A magnet rotor is balanced after its magnets are bonded on, and neither magnets nor core may be drilled. A ring at each end of the core has to supply the metal that is taken away.

The ring sits on a 48.06 mm shaft seat. The front one rests against a 54 mm shaft collar and both touch the core. The magnets' ends lie between 41.5 and 47 mm from the axis, right beside the ring, and their flux must not be led round the end. The stator's bore is 97 mm, and the rotor is slid in through it. Speed is up to 6,000 rpm, with the rotor near 100 C. The rotor weighs about 15 kg. Needed: 4,000 a year.

Ordinary steel beside the magnets would short part of their flux, so the ring is non-magnetic: 303 stainless, which also turns and drills well. It is turned from tube, since the middle would be waste anyway.

The bore is 48.00 mm, a 0.06 mm press on the shaft, so it needs no screw or key that would itself upset the balance. The outside is 88 mm. That puts metal at a useful radius, backs the magnets' ends by 2.5 mm at their middles, and stays 4.5 mm inside the stator's bore.

Six millimetres of thickness is enough to drill into. One 6 mm hole, 4 mm deep at 38 mm radius, takes out 0.9 g and shifts the balance by 34 g mm. For a 15 kg rotor that moves the centre of mass by about 2 µm, so a few holes do the job. Edges are chamfered 0.6 mm to start the press.

The part in OpenSCAD (millimetres):

```openscad
// Balance ring.

$fn = 96;

CORE_D = 92;
CORE_BORE = 48;
BALANCE_T = 6;
EDGE = 0.6;

// The half section of a ring with all four corners chamfered.
module section(outside, inside, length, edge) {
    ri = inside / 2;
    ro = outside / 2;
    polygon([
        [ri + edge, 0],
        [ro - edge, 0],
        [ro, edge],
        [ro, length - edge],
        [ro - edge, length],
        [ri + edge, length],
        [ri, length - edge],
        [ri, edge]
    ]);
}

rotate_extrude()
    section(CORE_D - 4, CORE_BORE, BALANCE_T, EDGE);
```
